A gloved hand pulls this handle to start a leaf blower, with 500 N at worst. The 3.5 mm rope runs up its middle and ends in an overhand knot about 12.5 mm across and 17 mm high, which must be hidden in the handle yet easy to reach when the rope is changed. Between pulls the rope draws the handle's lower end into a steel cup 5 mm deep. The cup is 14.7 mm wide at 3.5 mm below its mouth, narrows by 19° a side towards its floor, and is the handle's stop. The blower lives outdoors, from -20 °C up, and gets dropped. Production is 50,000 a year.

Fingers need a bar on both sides of the rope, so the handle is a T. I mould it in unfilled PA6, which is tougher than a glass-filled grade when dropped in the cold.

The bar is about 74 mm long and 21.5 mm thick at its middle, thinner towards both ends. Solid, it would sink and cool slowly, so both arms are hollow from their open ends, with walls from 1.4 mm. A slide forms each arm.

The knot sits in a well about 14 mm wide, open at the crown, with its floor 30.5 mm above the stem's end. A 5 mm bore leads the rope down. One pin forms both, and the edge between them is rounded to 1.5 mm to spare the rope. A swelling under the bar surrounds the foot of the well.

The stem has flats, and is round at its end: 14.2 mm across, tapered at 19° to centre itself in the cup.

CAD program (FreeCAD, mm):

```python
"""Handle."""

import FreeCAD as App
import Part
from FreeCAD import Vector
import math

NECK_RISE = 17
CUP_SLOPE = NECK_RISE + 2  # the cup narrows by so many degrees a side, 2 more than its axis rises
BAR = ((-30.5, 45.5, 16.5), (4, 48, 21.5), (44, 45.5, 16.5))  # place along the bar, height of the crown, thickness
BAR_Z = 33.5
BAR_EDGE = 2.8
END_WALL = 1.4
END_SLANT = 7
STEM = ((0, 16, 17), (4.5, 16, 12), (16, 11.5, 11.5), (BAR_Z, 11.5, 11))  # height, width, thickness
STEM_W, STEM_END_D, HUMP_Z, HUMP_R, KNOT_WELL_R = STEM[-1][2], 14.2, 25, 10.2, 7
BAR_SEAM_Z, BAR_SEAM_W, BAR_SEAM_H = 44.5, 0.3, 0.1  # the fine tool line that crosses the crown at the knot well
KNOT_Z, ROPE_BORE = 30.5, 5

Z_AXIS = Vector(0, 0, 1)


def taper(length, angle):
    return length * math.tan(math.radians(angle))


def profile(points, y=0):
    """A flat face across Y, from its (x, z) corners."""
    corners = [Vector(x, y, z) for x, z in points]
    return Part.Face(Part.makePolygon(corners + corners[:1]))


def revolved(face):
    return face.revolve(Vector(0, 0, 0), Z_AXIS, 360)


def circles_at(shape, z):
    return [e for e in shape.Edges if isinstance(e.Curve, Part.Circle) and abs(e.Curve.Center.z - z) < 1e-4]


def handle_section(placement, width, thick, bulge, edge):
    """Two flats so far apart, between two bulging sides."""
    y = thick / 2
    side_r = (bulge**2 + y**2) / (2 * bulge)
    side_x = width / 2 - side_r

    # the rounded corner touches the flat and the side
    corner_y = y - edge
    corner_x = side_x + math.sqrt((side_r - edge) ** 2 - corner_y**2)
    angle = math.atan2(corner_y, corner_x - side_x)
    middle = (angle + math.pi / 2) / 2
    mid_x, mid_y = corner_x + edge * math.cos(middle), corner_y + edge * math.sin(middle)
    end_x, end_y = side_x + side_r * math.cos(angle), side_r * math.sin(angle)

    half = [
        (corner_x, y),
        (mid_x, mid_y),
        (end_x, end_y),
        (width / 2, 0),
        (end_x, -end_y),
        (mid_x, -mid_y),
        (corner_x, -y),
    ]
    points = half + [(-px, -py) for px, py in half]
    p = [placement.multVec(Vector(px, py, 0)) for px, py in points]
    curves = []
    for i in (0, 7):
        curves += [
            Part.Arc(p[i], p[i + 1], p[i + 2]),
            Part.Arc(p[i + 2], p[i + 3], p[i + 4]),
            Part.Arc(p[i + 4], p[i + 5], p[i + 6]),
            Part.LineSegment(p[i + 6], p[(i + 7) % 14]),
        ]
    return Part.Wire([c.toShape() for c in curves])


def bar_section(x, crown, thick, wall=0):
    across = App.Placement(Vector(x, 0, (BAR_Z + crown) / 2), App.Rotation(Vector(0, 1, 0), -90))
    return handle_section(across, crown - BAR_Z - 2 * wall, thick - 2 * wall, 0.5, BAR_EDGE - wall)


def loft(sections, ruled=False):
    return Part.makeLoft(sections, True, ruled, False, 8)


def arm_core(end):
    """The hollow of one arm, from its open end to the knot well."""
    x, crown, thick = end
    return loft([bar_section(x, crown, thick, END_WALL), bar_section(0, crown, thick, END_WALL + taper(abs(x), 0.6))])


knot_well = revolved(profile([
    (0, 0),
    (ROPE_BORE / 2, 0),
    (ROPE_BORE / 2 + taper(KNOT_Z, 0.6), KNOT_Z),
    (KNOT_WELL_R - 0.3, KNOT_Z),
    (KNOT_WELL_R + 0.3, 70),
    (0, 70),
]))
knot_well = knot_well.makeFillet(1.5, circles_at(knot_well, KNOT_Z))

# the bar between its slanted ends
slant = taper(20, END_SLANT)
between_ends = profile([
    (BAR[0][0], BAR_Z - 1),
    (BAR[-1][0], BAR_Z - 1),
    (BAR[-1][0] - slant, BAR_Z + 19),
    (BAR[0][0] + slant, BAR_Z + 19),
], y=-20).extrude(Vector(0, 40, 0))
bar = loft([bar_section(*row) for row in BAR]).common(between_ends)
end_edges = [e for f in bar.Faces if isinstance(f.Surface, Part.Plane) for e in f.Edges]
bar = bar.makeFillet(0.9, end_edges)

# the swelling under the knot well
hump_top = Vector(HUMP_R, 0, BAR_Z + 3)
hump_foot = Vector(STEM_W / 2 - 1, 0, HUMP_Z - 0.5)
chord = hump_foot - hump_top
sagitta = 11 - math.sqrt(11**2 - (chord.Length / 2) ** 2)
outward = Vector(-chord.z, 0, chord.x).normalize()
hump_middle = (hump_top + hump_foot) * 0.5 + outward * sagitta
hump_axis_foot = Vector(0, 0, HUMP_Z - 0.5)
hump_axis_top = Vector(0, 0, BAR_Z + 3)
hump = revolved(Part.Face(Part.Wire([
    Part.Arc(hump_top, hump_middle, hump_foot).toShape(),
    Part.LineSegment(hump_foot, hump_axis_foot).toShape(),
    Part.LineSegment(hump_axis_foot, hump_axis_top).toShape(),
    Part.LineSegment(hump_axis_top, hump_top).toShape(),
])))
hump_rim = App.BoundBox(-12, -12, BAR_Z - 1, 12, 12, BAR_Z + 3)
form = bar.fuse(hump)
form = form.makeFillet(5, [e for e in form.Edges if hump_rim.isInside(e.BoundBox)])

# the tool line
tool_line = (
    Part.Face(bar_section(-BAR_SEAM_W / 2, *BAR[1][1:], -BAR_SEAM_H))
    .extrude(Vector(BAR_SEAM_W, 0, 0))
    .common(Part.makeBox(30, 30, 10, Vector(-15, -15, BAR_SEAM_Z)))
)

# square under the bar, round where it enters the cup
stem = revolved(profile([
    (0, 0),
    (STEM_END_D / 2 - taper(1.5, CUP_SLOPE), 0),
    (STEM_END_D / 2, 1.5),
    (STEM_END_D / 2, 6),
    (STEM_W, BAR_Z),
    (0, BAR_Z),
]))
stem = stem.makeFillet(1.1, circles_at(stem, 0))
stem = stem.common(
    loft(
        [
            handle_section(App.Placement(Vector(0, 0, z), App.Rotation()), wide, thick, 0.3, 1)
            for z, wide, thick in STEM
        ],
        ruled=True,
    )
)

result = (
    form.fuse(tool_line)
    .fuse(stem)
    .cut(knot_well)
    .cut(arm_core(BAR[0]))
    .cut(arm_core(BAR[-1]))
)
Part.show(result)
```
